A robot's wrist swings ±135° in a fork; a reducer holds it on one side, and this part is its pivot on the other. The fork's cheek is 10 mm thick with a 44 mm bore and four M4 threads on 54 mm in its outer face; 2 mm inside the cheek the wrist begins, and carries a ball bearing of 30 × 42 × 7 mm flush with its side. Two motor leads of about 5 mm, in a bush of 24 mm outside, must pass along the pivot's axis, the bearing sees up to 950 N when the forearm twists hard, and 400 are needed a year.

The bearing's 30 mm bore and the leads' 24 mm bush leave a wall of 3 mm, so strength comes first. The load acts 3.5 mm from the shoulder: 950 × 3.5 / 1,565 mm³ = 2 MPa. The thin wall is ample, and steel is chosen for the bearing seat. I turn the piece from C45, grind that seat and blacken the rest.

From outside inward there is a 64 mm flange, 5 mm thick, for the four screws. A 44 mm pilot follows, as long as the cheek is thick. A 33 mm collar then bridges the 2 mm gap, and the 30 mm seat is 7 mm long.

The collar touches only the bearing's inner ring, which is pressed against it at the bench. Bearing and pivot then slide into the wrist together from outside the fork. The bore's outer mouth has a 2 mm chamfer, and its inner one 1 mm.

The part in CadQuery (millimetres):

```python
"""Trunnion."""

import cadquery as cq

LEAD = 0.5
PLAY = 0.02
CLEAR = 4.5  # M4 screws
BEARING_6806 = (30, 42, 7)
TRUNNION_PILOT, TRUNNION_FLANGE = 44, 5

seat = BEARING_6806[0] / 2
pilot = (TRUNNION_PILOT - PLAY) / 2

section = [
    (13, -19),
    (seat - LEAD, -19),
    (seat, -19 + LEAD),
    (seat, -12),
    (16.5, -12),
    (16.5, -10),
    (pilot - LEAD, -10),
    (pilot, -10 + LEAD),
    (pilot, 0),
    (32, 0),
    (32, TRUNNION_FLANGE - LEAD),
    (32 - LEAD, TRUNNION_FLANGE),
    (14, TRUNNION_FLANGE),
    (12, TRUNNION_FLANGE - 2),
    (12, -18),
]

piece = cq.Workplane("XZ").polyline(section).close().revolve(360, (0, 0, 0), (0, 1, 0))

# screw holes
piece = (
    piece.faces(">Z")
    .workplane(origin=(0, 0, 0))
    .polarArray(54 / 2, 45, 360, 4)
    .hole(CLEAR, TRUNNION_FLANGE + 0.5)
)

result = piece
```
